A spring cylinder helps to lift the robot's lower arm. You design the fitting between its rod and the pin on the frame. The rod is 40 mm thick, and its end face stands 95 mm from the pin's axis; beyond that face it has an M24 × 3 thread that ends after 30 mm. The rod pulls with 11 to 26 kN and never pushes.

The pin stands on a flat face. A sealed spherical roller bearing, 50 × 90 × 28 mm, sits on it from 10 to 38 mm off that face, against a 62 mm collar and centred on the rod's line, with a lock nut behind it; the pin ends 55 mm off. When the cylinder is shut, its end face comes to 65 mm from the pin's axis, and your shank enters a 100 mm recess there. The robot is hosed down. Yearly need: 400.

The closed cylinder limits the eye to a radius of 65 mm; I take 60, which leaves 5 mm of air and about 15 mm of metal round the 90 mm bearing. Ductile iron, sand cast with a cored eye, gives eye and shank in one piece and bears the load easily: 26 kN on the 30 × 59 mm of iron beside the bearing is about 15 MPa.

The shank is 60 mm thick where the rod screws in, 35 mm deep, and its end is faced so that the rod's shoulder seats squarely. The tapping drill runs 9 mm past the thread, and needs a 140° point: this ends 2 mm short of the bearing's bore, on the side that the pull relieves, where a 118° point would break through. A rib blends the shank into the eye.

The eye is 64 mm wide but not centred on the rod. On the frame's side it ends in a 5 mm lip, 5 mm clear of the face, and the bearing rests against that lip in line with the pull. The extra width lies on the other side, where the bore takes the circlip, the lock nut and a cap against water.

The model, in build123d:

```python
"""Rod eye. The origin is where the rod's line meets the pin's axis. X points along the rod's line, away from the cylinder; Z points along the pin to the frame, whose flat face is at z = 24."""

import math
from collections import namedtuple
from build123d import *

PX = (1, 0, 0)
NX = (-1, 0, 0)
PY = (0, 1, 0)
PZ = (0, 0, 1)
NZ = (0, 0, -1)
Seat = namedtuple("Seat", "at out steps pad", defaults=(0,))
Holes = namedtuple("Holes", "kind d depth out points sunk jig", defaults=(None, False))
PITCH = {3: 0.5, 4: 0.7, 5: 0.8, 6: 1, 8: 1.25, 10: 1.5, 12: 1.75, 16: 2, 20: 1.5, 24: 3}  # M20 is a fine thread
DRAFT = 1.5
LEAD_IN = 0.5
SEAT_GRIP = 0.03
REAM_STOCK = 0.15
ELBOW_BEARING, PIVOT_BEARING, ROD_BEARING, SUPPORT_BEARING = (80, 125, 29), (50, 90, 21.75), (50, 90, 28), (100, 150, 24)
ELBOW_BORE, PIVOT_BORE, EYE_BORE, SUPPORT_BORE = (size[1] - SEAT_GRIP for size in (ELBOW_BEARING, PIVOT_BEARING, ROD_BEARING, SUPPORT_BEARING))
EYE_R = 60
EYE_WIDTH = 64
EYE_LIP = 5
CIRCLIP = (93.5, 3.15)
EYE_STEPS = ((EYE_BORE, EYE_WIDTH - EYE_LIP), (80, EYE_WIDTH + 1))
EYE_SHANK, EYE_MID = 95, EYE_LIP + (ROD_BEARING[2] - EYE_WIDTH) / 2
CAN_EYE = Seat((0, 0, EYE_MID - EYE_WIDTH / 2), NZ, EYE_STEPS, 2 * EYE_R - 10)
ROD_EYE_CUTS = dict(eye=CAN_EYE, shank=Seat((-EYE_SHANK, 0, 0), NX, (), 50), rod=Holes("tap", 24, 35, NX, [(-EYE_SHANK, 0, 0)]))


def belt(circles, z=0, inset=0):
    """An outline drawn anticlockwise round circles (x, y, radius); a negative radius is a hollow corner."""
    circles = [(Vector(x, y, z), r - inset) for x, y, r in circles]
    if len(circles) == 1:
        return Wire([Edge.make_circle(circles[0][1], Plane(circles[0][0]))])
    pairs = list(zip(circles, circles[1:] + circles[:1]))
    normals = [math.atan2((b - a).Y, (b - a).X) - math.acos((ra - rb) / (b - a).length) for (a, ra), (b, rb) in pairs]
    edges = []
    for ((a, ra), (b, rb)), now, after in zip(pairs, normals, normals[1:] + normals[:1]):
        sweep = (after - now) % math.tau - math.tau * (rb < 0)
        assert abs(sweep) < 5, f"corner at {b} turns the other way"
        start, half, end = (Vector(math.cos(t), math.sin(t)) for t in (now, now + sweep / 2, after))
        edges += [Edge.make_line(a + start * ra, b + start * rb), Edge.make_three_point_arc(b + start * rb, b + half * rb, b + end * rb)]
    return Wire(edges)


def slab(circles, parting, *faces, edge=0, draft=DRAFT):
    """A cast plate or boss: widest at the parting, drafted toward its face or faces, with rounded edges there."""
    with BuildPart() as plate:
        for z in faces:
            add(Solid.make_loft([belt(circles, parting), belt(circles, z, abs(z - parting) * math.tan(math.radians(draft)))], ruled=True))
        if edge:
            fillet([e for z in faces for e in plate.edges().filter_by_position(Axis.Z, z - 0.01, z + 0.01)], edge)
    return plate.part


def turned(profile):
    """A solid of revolution about Z through corners (diameter, z) or (diameter, z, fillet radius)."""
    with BuildPart() as piece:
        with BuildSketch(Plane.XZ) as half:
            with BuildLine():
                Polyline([(c[0] / 2, c[1]) for c in profile], close=True)
            make_face()
            for d, z, radius in (c for c in profile if len(c) > 2):
                fillet(half.vertices().sort_by_distance((d / 2, z, 0))[0], radius)
        revolve(axis=Axis.Z)
    return piece.part


def ring(bore, d, z0, z1):
    return turned([(bore, z0), (d, z0), (d, z1), (bore, z1)])


def facing(at, out, x=None):
    """The place at a point, with Z along out."""
    return Plane(at, x_dir=x or (PY if abs(out[0]) > 0.9 else PZ if out[0] else PX), z_dir=out).location


def bore(steps, above=4):
    """The room of a stepped bore below z = 0, with a lead-in at each mouth that takes a part."""
    profile, top = [(0, above), (steps[0][0] + 2 * LEAD_IN * has_lead_in(*steps[0], 0), above)], 0
    for d, depth in steps:
        profile += [(d + 2 * LEAD_IN, -top), (d, -top - LEAD_IN)] if has_lead_in(d, depth, top) else [(d, -top)]
        profile.append((d, -depth))
        top = depth
    return turned(profile + [(0, -top)])


def has_lead_in(d, depth, top):
    return d >= 40 and depth - top > 3


def drilled(holes):
    """The room of one hole below z = 0. A blind one goes on for three pitches past its thread, or 2 mm past its dowel."""
    wide, sunk = holes.sunk or (holes.d, 0)
    profile = [(0, 4), (wide, 4), (wide, -sunk), (holes.d, -sunk)] if sunk else [(0, 0.5), (wide, 0.5)]
    if holes.kind in ("tap", "ream"):
        pilot, more = (holes.d - PITCH[holes.d], 3 * PITCH[holes.d]) if holes.kind == "tap" else (holes.d - REAM_STOCK, 2)
        step = [(holes.d, -holes.depth - more)] if holes.kind == "ream" else [(holes.d, -holes.depth), (pilot, -holes.depth)]
        return turned(profile + [*step, (pilot, -holes.depth - more), (0, -holes.depth - more - (0.3 if holes.jig else 0.182) * pilot)])
    return turned(profile + [(holes.d, -holes.depth - 0.5), (0, -holes.depth - 0.5)])


def machine(cuts):
    """Takes seats and holes out of the part that is being built."""
    for cut in cuts.values():
        if isinstance(cut, Holes):
            room = drilled(cut)
            add([facing(p, cut.out) * room for p in cut.points], mode=Mode.SUBTRACT, clean=False)
        elif cut.steps:
            add(facing(cut.at, cut.out) * bore(cut.steps), mode=Mode.SUBTRACT, clean=False)


def circlip_groove(seat):
    floor = ROD_BEARING[2] - seat.steps[0][1]
    return facing(seat.at, seat.out) * ring(0, CIRCLIP[0], floor, floor + CIRCLIP[1])


def can_eye():
    return slab([(0, 0, EYE_R)], 0, EYE_MID - EYE_WIDTH / 2, EYE_MID + EYE_WIDTH / 2, edge=3)


def rod_eye_skin():
    with BuildPart() as eye:
        add(can_eye())
        add(Plane.YZ * turned([(0, -EYE_SHANK), (56, -EYE_SHANK), (60, 2 - EYE_SHANK), (60, -70), (36, -58), (36, -40), (0, -40)]))
        add(slab([(-20, 0, 36), (-64, 0, 22)], 0, -26, 16, edge=6))
    return eye.part


with BuildPart() as eye:
    add(rod_eye_skin())
    add(circlip_groove(CAN_EYE), mode=Mode.SUBTRACT)
    machine(ROD_EYE_CUTS)

result = eye.part
```
